- Forearm root of a humanoid robot: swings on the elbow drive by 130° and holds the wrist's twist drive. One design should fit both arms.
- Datum: elbow axis (x) crossing the forearm axis (z, up).
- Elbow output: faces outward at x 33; six M4 threads on a 38 mm circle, one of them straight below the axis, two 2 mm dowels on the same circle at y ±19, hub nose 16 mm across.
- Wrist drive on the forearm axis: the top of its 56 mm flange lies at z −78.5, with four M2.5 threads on a 50 mm circle at 45° and a 2 mm dowel standing out 3 mm, on the same circle at 22.5° from x. The barrel above is 45 mm across.
- The skin's inside lies at about x 46 beside the elbow axis, and comes in to about x 38.5 at z −78.5.
- Load: 7.5 kg at z −292, from any side, plus about 2 N m for the forearm's weight. Elbow peak: 64 N m.
- 20 a year.

With the arm raised sideways, the load bends the link across its thinnest direction, and that case sizes it. The plate on the elbow output is 6 mm thick. Where it ends, 35 mm below the axis, it is 38 mm wide and carries 7.5 × 9.81 × 0.257 + 2 = 21 N m: 92 MPa. 7075 bears several times that and keeps the swinging arm light.

Below this the link thickens inward to about 14 mm, then tapers to 8 mm, 32 mm wide, where it meets a 10 mm ring round the wrist drive. There it carries 18 N m: 54 MPa. The ring leaves 5.5 mm of wall outside the barrel.

The elbow screws are countersunk, so nothing stands out toward the skin. The shape is symmetric front to back, with dowel holes for either arm; those in the ring are blind. It is milled from the block in five set-ups and anodised.

The part in CadQuery (millimetres):

```python
"""Elbow link. From the elbow output down to the wrist's twist module."""

import math
import cadquery as cq

CLEARANCE = {2: 2.4, 2.5: 2.9, 3: 3.4, 4: 4.5, 5: 5.5, 6: 6.6}  # ISO 273 medium
LEAD_IN = 0.4
DOWELS = {2: (8, 3), 3: (10, 4), 6: (20, 6)}
DOWEL_PLAY = 0.1
HUB_NOSE = 3


class Bolts:
    def __init__(self, circle, count, d, start):
        self.circle = circle
        self.count = count
        self.d = d
        self.start = start


class Module:
    """One size of joint module. z runs from the output face to the lid."""

    def __init__(self, face, cup, pilot, flange, barrel, dowel, clock, collar, plate, output, mount):
        self.face = face  # the turning output ring's thickness
        self.cup = cup  # the flexspline's length
        self.pilot = pilot  # the output hub's pilot
        self.flange = flange  # the housing's flange: across, thick
        self.barrel = barrel  # the housing round the motor: the pilot for its bracket
        self.dowel = dowel
        self.clock = clock  # the angle of the housing's dowel
        self.collar = collar  # thickness of the bracket round the barrel
        self.plate = plate  # thickness of the bracket on the output
        self.output = output
        self.mount = mount

    spline_end = property(lambda m: m.face + m.cup)
    housing_start = property(lambda m: m.spline_end + 2)
    seat = property(lambda m: m.housing_start + m.flange[1])


MEDIUM = Module(face=7, cup=14, pilot=16, flange=(70, 7), barrel=56, dowel=2, clock=0, collar=6, plate=6,
                output=Bolts(38, 6, 4, 0), mount=Bolts(62, 6, 3, 30))
SMALL = Module(face=6, cup=11, pilot=10, flange=(56, 7.5), barrel=45, dowel=2, clock=22.5, collar=5, plate=5,
               output=Bolts(26, 4, 3, 0), mount=Bolts(50, 4, 2.5, 45))


def polar(r, degrees):
    return r * math.cos(math.radians(degrees)), r * math.sin(math.radians(degrees))


ARM_R = 25  # a bracket's disc on a medium output
ARM_FACE = MEDIUM.seat + MEDIUM.collar / 2
WRIST_FACE = -105
WRIST_COLLAR = 10
ELBOW_BLADE = 32  # the elbow link's width


def belt(workplane, *wheels):
    """An outline drawn counter-clockwise round circles (x, y, r); a negative r is a hollow, 0 a sharp corner."""
    runs = []
    for (x0, y0, r0), (x1, y1, r1) in zip(wheels, wheels[1:] + wheels[:1]):
        turn = math.atan2(y1 - y0, x1 - x0) - math.acos((r0 - r1) / math.hypot(x1 - x0, y1 - y0))
        c, s = math.cos(turn), math.sin(turn)
        runs.append(((x0 + c * r0, y0 + s * r0), (x1 + c * r1, y1 + s * r1)))
    outline = workplane.moveTo(*runs[0][0])
    for (_, b), (c, _) in zip(runs, runs[1:] + runs[:1]):
        outline = outline.lineTo(*b)
        if math.dist(b, c) > 1e-4:
            outline = outline.tangentArcPoint(c, relative=False)
    return outline.close()


z, x1, half = WRIST_FACE + SMALL.seat, ARM_FACE + MEDIUM.plate, ELBOW_BLADE / 2

# The arm: its side view, trimmed to its front view
side = belt(
    cq.Workplane("XZ"),
    (24, z + WRIST_COLLAR, 0), (32, z + WRIST_COLLAR, 0), (x1 - 6, -40, 6), (x1, ARM_R, 0),
    (ARM_FACE, ARM_R, 0), (ARM_FACE - 3.5, -35.5, -3.5), (27.5, -44, 3.5),
).extrude(ARM_R, both=True)
front = belt(
    cq.Workplane("YZ"),
    (half, z, 0), (half + 13, -52, -13), (0, 0, ARM_R), (-half - 13, -52, -13), (-half, z, 0),
).extrude(x1)
collar = belt(
    cq.Workplane("XY", origin=(0, 0, z)),
    (0, 0, 28), (32, -half, 0), (32, half, 0),
).extrude(WRIST_COLLAR)
link = side.intersect(front).union(collar)

# Pilot bore with its lead-in, and dowel holes, from the elbow's output face
elbow = cq.Workplane(cq.Plane(origin=(ARM_FACE, 0, 0), xDir=(0, 0, -1), normal=(-1, 0, 0)))
link = (
    link.copyWorkplane(elbow)
    .cskHole(MEDIUM.pilot, MEDIUM.pilot + 2 * LEAD_IN, 90)
    .polarArray(MEDIUM.output.circle / 2, 90, 360, 2)
    .hole(MEDIUM.dowel + DOWEL_PLAY, HUB_NOSE + 0.5)
)

# Countersunk bolts into the elbow's output
link = (
    link.copyWorkplane(cq.Workplane("YZ", origin=(x1, 0, 0)))
    .polarArray(MEDIUM.output.circle / 2, 90 + MEDIUM.output.start, 360, MEDIUM.output.count)
    .cskHole(CLEARANCE[MEDIUM.output.d], 2.24 * MEDIUM.output.d, 90)
)

# Bore and bolt circle round the wrist module's barrel, and holes for its dowel on either side of the robot
wrist = cq.Workplane(cq.Plane(origin=(0, 0, z), xDir=(1, 0, 0), normal=(0, 0, -1)))
angles = [a + s * SMALL.clock for a in (0, 180) for s in (-1, 1)]
link = (
    link.copyWorkplane(wrist)
    .cskHole(SMALL.barrel, SMALL.barrel + 2 * LEAD_IN, 90)
    .polarArray(SMALL.mount.circle / 2, SMALL.mount.start, 360, SMALL.mount.count)
    .hole(CLEARANCE[SMALL.mount.d], WRIST_COLLAR)
    .pushPoints([polar(SMALL.mount.circle / 2, a) for a in angles])
    .hole(SMALL.dowel + DOWEL_PLAY, DOWELS[SMALL.dowel][1] + 1)
)

result = link
```
